We need the moving member of the base's end stop. The robot's turret must turn half a turn either way and be stopped about 1° beyond.

Datum: the middle of a 58 mm wide way in the base, on its floor.
- An M20 bolt runs along the way, 16 mm above the floor.
- Urethane blocks on the bolt, 52 wide and 30 high, present their faces 52 mm either side of the middle.
- The turret's dog crosses the way at 213 mm radius. It is 36 mm long in its direction of travel and 24 mm wide, centred 11 mm from the bolt toward the turret's axis. Its underside is 33 mm above the floor.
- The turret's skirt is 53 mm above the floor.

The dog pushes the part along the bolt onto either block. The drive's peak of 2,600 N m makes that 12.2 kN. Expect dust and some damp. 1,500 a year.

The length along the bolt sets the stopping angle. With 30 mm, the dog's centre ends 52 − 30 − 18 = 4 mm past the middle, and 4 / 213 is 1.1° past half a turn.

The block is 52 mm wide, to cover the urethane's full face and leave 3 mm to each side of the way. It stands from 1 to 45 mm above the floor. That gives the dog 12 mm of height to push on and leaves 8 mm under the skirt. A 20.5 mm hole slides on the bolt, and the floor 1 mm below keeps the block from turning.

The push arrives 23 mm above the bolt, so the block tries to tip with 12.2 kN × 23 mm = 280 N m. The hole runs the full 30 mm to resist that.

C45 steel takes the dog's pressure, under 100 MPa on average. A plain block with one hole is quickest milled from bar; it is tumbled and blackened.

The part in OpenSCAD (millimetres):

```openscad
// S stop slider. The bolt runs along y, and x = y = 0 is the middle of the way.
// Heights count from the underside of the base's feet, so the way's floor is at z = 115.

$fn = 96;

S_ROD = 20;
S_ROD_Z = 131;
S_SLIDER = [52, 30];
S_SLIDER_Z = [116, 160];
CORNER = 2;
ROD_PLAY = 0.5;

module slider_block() {
    translate([-S_SLIDER[0] / 2 + CORNER, S_SLIDER_Z[0] + CORNER])
        offset(r = CORNER)
            square([S_SLIDER[0] - 2 * CORNER, S_SLIDER_Z[1] - S_SLIDER_Z[0] - 2 * CORNER]);
}

module rod_way() {
    translate([0, S_ROD_Z])
        circle(d = S_ROD + ROD_PLAY);
}

// The outline is drawn in x and z.
rotate([90, 0, 0])
    linear_extrude(height = S_SLIDER[1], center = true)
        difference() {
            slider_block();
            rod_way();
        }
```
